Before working on an electric car's inverter, a mechanic opens a small hatch and probes the battery bars. This part closes the hatch.

- The hatch is a neck with a flat, milled face and an opening of 50 x 26 mm; its centre is the datum.
- Blind M5 threads, 12 mm deep, lie at 34 mm to either side, on the long axis.
- A rubber gasket stands 0.6 mm out of a groove in the face. The groove's middle line measures 56 x 32 mm, and the groove is 2.5 mm wide.
- The gasket must be pressed flush all round, to IP67.
- Removal must need a tool. A separate guard inside keeps fingers from live metal.
- Outdoors under a car: salt water, and temperatures from -40 °C.
- 150,000 a year.

The groove is in the neck, so the cover can be a flat plate. I blank it from 3 mm sheet and pierce both holes in the same stroke, which suits 150,000 a year. Aluminium 5052 resists salt water without a coating.

It measures 88 x 44 mm, with R10 corners. That covers the groove by 4.75 mm on the long sides, and leaves 7.25 mm of metal outside the screw holes.

The holes are 5.5 mm wide, at 34 mm from the middle. Their inner edges lie at 31.25 mm and the groove ends at 29.25 mm, so the screws stay outside the seal and need none of their own.

Water load is slight: at 1 m depth, 0.01 x 56 x 32 = 18 N. The gasket's own push matters more, as only two screws hold the plate down. Whether 3 mm stays flat enough between them is to be shown by the leak test.

The part in build123d (millimetres):

```python
"""Service cover."""

import math
from functools import cache
from build123d import *

AXIS = (0, 0)
CLEARANCE_HOLE = {3: 3.4, 4: 4.5, 5: 5.5, 6: 6.6, 8: 9, 10: 11, 12: 13.5}
SERVICE_SIZE = (88, 44)
SERVICE_SCREW_X = 34
SERVICE_COVER = 3


def outline(corners):
    """A face through corners (x, y), or (x, y, radius) where they are rounded."""
    points, runs, edges = [Vector(c[0], c[1]) for c in corners], [], []
    for k, (corner, point) in enumerate(zip(corners, points)):
        radius = corner[2] if len(corner) > 2 else 0
        if not radius:
            runs.append([point])
            continue
        back, on = (points[k - 1] - point).normalized(), (points[(k + 1) % len(points)] - point).normalized()
        half = math.acos(back.dot(on)) / 2
        reach, rise = radius / math.tan(half), radius / math.sin(half) - radius
        runs.append([point + back * reach, point + (back + on).normalized() * rise, point + on * reach])
    for run, following in zip(runs, runs[1:] + runs[:1]):
        if len(run) == 3:
            edges.append(Edge.make_three_point_arc(*run))
        edges.append(Edge.make_line(run[-1], following[0]))
    return Face(Wire(edges))


def disc(radius, at=AXIS):
    return Face(Wire.make_circle(radius, Plane(origin=(*at, 0))))


def oblong(length, width, radius=0, at=AXIS):
    return outline([(x, y, radius) for x, y in corners_of((length, width), at)])


def corners_of(size, at=AXIS):
    return [(at[0] + i * size[0] / 2, at[1] + j * size[1] / 2) for i, j in ((-1, -1), (1, -1), (1, 1), (-1, 1))]


def prism(face, foot, tip, draft=0, edge=0, true_at=None):
    """A face drawn from level foot to level tip. It narrows toward the tip by draft, where its edge may be rounded,
    and has the face's size at the tip, or at level true_at."""
    way = Vector(0, 0, math.copysign(1, tip - foot))
    solid = Solid.extrude(face.translate((0, 0, foot)), (0, 0, tip - foot))
    if draft:
        sides = solid.faces().filter_by(Plane.XY, reverse=True)
        solid = solid.draft(sides, Plane((0, 0, tip if true_at is None else true_at), z_dir=way), draft)
    if edge:
        solid = solid.fillet(edge, solid.faces().filter_by(Plane.XY).sort_by(Axis((0, 0, 0), way))[-1].edges())
    return solid


def listed(*items):
    return [one for item in items for one in (item if isinstance(item, list) else [item])]


def pad(faces, foot, tip, draft=0, edge=0, on=Plane.XY):
    """Bosses, ribs or plates that have the faces' size at their tip."""
    return [prism(face, foot, tip, draft, edge).move(on.location) for face in listed(faces)]


def pocket(faces, mouth, floor, draft=0, edge=0, on=Plane.XY):
    """Pockets that have the faces' size at their mouth."""
    return [prism(face, mouth, floor, draft, edge, true_at=mouth).move(on.location) for face in listed(faces)]


def holes(places, diameter, mouth, floor, on=Plane.XY):
    return pocket([disc(diameter / 2, place) for place in places], mouth, floor, on=on)


def join(*features):
    add(listed(*features))


def cut(*features):
    add(listed(*features), mode=Mode.SUBTRACT)


SERVICE_SCREWS = [(-SERVICE_SCREW_X, 0), (SERVICE_SCREW_X, 0)]


@cache
def make_service_cover():
    with BuildPart() as cover:
        join(pad(oblong(*SERVICE_SIZE, 10), 0, SERVICE_COVER))
        cut(holes(SERVICE_SCREWS, CLEARANCE_HOLE[5], 0, SERVICE_COVER))
    return cover.part


result = make_service_cover()
```
